We need a foot for each of the two air cylinders that move a vacuum chamber's lid, 240 a year in all. It stands on an aluminium deck 15 mm thick. Measure from the deck's side edge and its top.

The cylinder's rod ends in a ball eye, 12 mm wide and 8 mm in bore, with its axis 23 mm up. The eye's inner face lies 5.5 mm outside the edge, and a shoulder screw with an M6 thread holds it. At 8 bar the rod pushes down with 251 N or pulls up with 211 N, leaning back between 11° and 28°.

On the left side only, a service prop turns on the same axis, on a second M6 shoulder screw. Its mounting face lies 22.5 mm inside the edge, and it is 4 mm thick. It can press with 550 N, leaning back 39°, while the rod pulls. The lid's wall stands 35 mm inside. Spilt electrolyte is wiped off the deck daily.

Two faces are asked for, 28 mm apart, with a screw in each. I make the lug a solid rib of that width on a flat sole, and tap M6 13 mm deep from both ends. The prop then needs no part of its own, and one lug serves left and right.

It is milled from 6061 flat bar and anodised against the spills. The rib is 20 mm thick and rounded over the axis at 10 mm radius; 3 mm fillets join it to the sole, which is 56 mm long and 8 thick.

Two M6 screws hold it to the deck, 19 mm either side of the axis, so their 10 mm heads clear the fillets by 1 mm. The upward pull loads them most, because it acts outside the deck's edge and tips the lug about its inner edge: 211 × 34 / 14 / 2 = 256 N each. On the left the prop presses at the same time, 427 N down and 346 N forward. The first acts 2 mm inside that inner edge and adds 427 × 2 / 14 / 2 = 31 N to each screw; the second acts 23 mm up and adds at most 346 × 23 / 38 = 209 N to the rear one. That screw then holds up to 496 N, which is still little for M6.

The part in build123d (millimetres):

```python
"""Anchor lug. Stands on the deck's edge; the rod end's shoulder screw goes into its +x face, and the prop's into the other face of the left one.

z = 0 is the deck's top. x = 0 is the lug's middle, 8.5 mm inside the deck's side edge, and +x points outward.
"""

from build123d import *

X, Y, Z = Vector(1, 0, 0), Vector(0, 1, 0), Vector(0, 0, 1)
HIGH = (Align.CENTER, Align.CENTER, Align.MAX)
BOTH = (-1, 1)
G18, G14, G38 = 9.73, 13.16, 16.66  # ISO 228 G1/8, G1/4 and G3/8
PITCH = {3: 0.5, 4: 0.7, 5: 0.8, 6: 1, 8: 1.25, 10: 1.5, 12: 1, 20: 1.5, 22: 1.5, 30: 1.5, G18: 0.907, G14: 1.337, G38: 1.337}
CLEAR = {3: 3.4, 4: 4.5, 5: 5.5, 6: 6.6, 8: 9}  # ISO 273, medium
BASE_T = 8
ANCHOR_UP = 23
ANCHOR_W = 28
ANCHOR_L = 56
ANCHOR_R = 10
ANCHOR_ROOT = 3
ANCHOR_SCREW = 19


def at(point, axis=Z, x=None):
    """A place whose own z lies along axis."""
    return Location(Plane(origin=point, x_dir=x or (Y if abs(Vector(axis).X) > 0.9 else X), z_dir=axis))


def level(points, z, axis=Z, x=None):
    """Places at the points (x, y), all at one height."""
    return [at((u, v, z), axis, x) for u, v in points]


def drilled(places, d, depth):
    with Locations(*places):
        Cylinder(d / 2, depth, align=HIGH, mode=Mode.SUBTRACT)


def thread_core(d):
    return {G38: 15}.get(d, round(d - PITCH[d], 1))


def tapped(places, d, depth):
    """Threads of this depth, with the core drilled on for the tap's lead; here the two cores meet in the middle."""
    drilled(places, d, depth)
    drilled(places, thread_core(d), depth + 1.5 * PITCH[d])


with BuildPart() as lug:
    with BuildSketch(Plane.YZ) as side:
        Rectangle(ANCHOR_L, BASE_T, align=(Align.CENTER, Align.MIN))
        Rectangle(2 * ANCHOR_R, ANCHOR_UP, align=(Align.CENTER, Align.MIN))
        fillet([side.vertices().sort_by_distance((s * ANCHOR_R, BASE_T))[0] for s in BOTH], ANCHOR_ROOT)
        with Locations((0, ANCHOR_UP)):
            Circle(ANCHOR_R)
    extrude(amount=ANCHOR_W / 2, both=True)
    tapped([at((s * ANCHOR_W / 2, 0, ANCHOR_UP), X * s) for s in BOTH], 6, 13)
    drilled(level([(0, s * ANCHOR_SCREW) for s in BOTH], BASE_T), CLEAR[6], BASE_T)

result = lug.part
```
